Please design the end piece of a manipulator's upper arm. The arm's centreline is the datum; "across" means along the elbow's axis, outboard positive.

On its rear face end two aluminium tubes, 39 mm outside and 33 mm bore, at ±35.5 mm across, and between them a box section 28 mm across and 54 mm high. From its front face a tongue leads to the elbow, 20 mm thick across and 54 mm high, centred at -44 mm. All are 6061 and never need to come apart. The elbow's axis lies 62 mm ahead of the front face, and a drum of 111 mm diameter turns about it.

The worst load is 400 N sideways at the fingers, 639 mm ahead of the front face. Tubes and box are open to the sea and must fill and drain through this part. Six are needed a year.

Neighbours of 6061 that never come apart can be welded on flat, so a thick plate of the same alloy is enough: laser-cut, 118 mm across, 60 mm high and 20 mm thick.

The outline leaves room for the weld beads: 4 mm outside the tubes, 5 mm beside the tongue and 3 mm above and below it. The outboard corners have 28 mm radii and follow the tube's round; the inboard ones have 3 mm.

The tongue sits off centre, so the plate has to carry its bending across to the second tube. The load gives 400 × 0.639 = 256 N m. On 60 × 20 mm, less an 8 mm hole, that is 74 MPa, against roughly 110 MPa for this alloy as welded.

Three 8 mm vents stand 24 mm apart. The middle one opens into the box and the outer two into the tubes' bores, and the inboard one still clears the tongue by 6 mm. The front face keeps 6.5 mm from the drum.

The model, in CadQuery:

```python
"""Elbow yoke. x points outboard, where it is round like the bar; bars and beam flood through its vents"""

import cadquery as cq


class YOKE:  # joins both bars and the beam to the elbow's cheek
    t = 20
    long = 118
    wide = 60
    vent = 8
    vents = 24


result = (
    cq.Workplane("XY")
    .box(YOKE.long, YOKE.wide, YOKE.t, centered=(True, True, False))
    .edges("|Z and >X")
    .fillet(YOKE.wide / 2 - 2)
    .edges("|Z and <X")
    .fillet(3)
    .faces(">Z")
    .workplane(origin=(0, 0, 0))
    .rarray(YOKE.vents, 1, 3, 1)
    .hole(YOKE.vent)
)
```
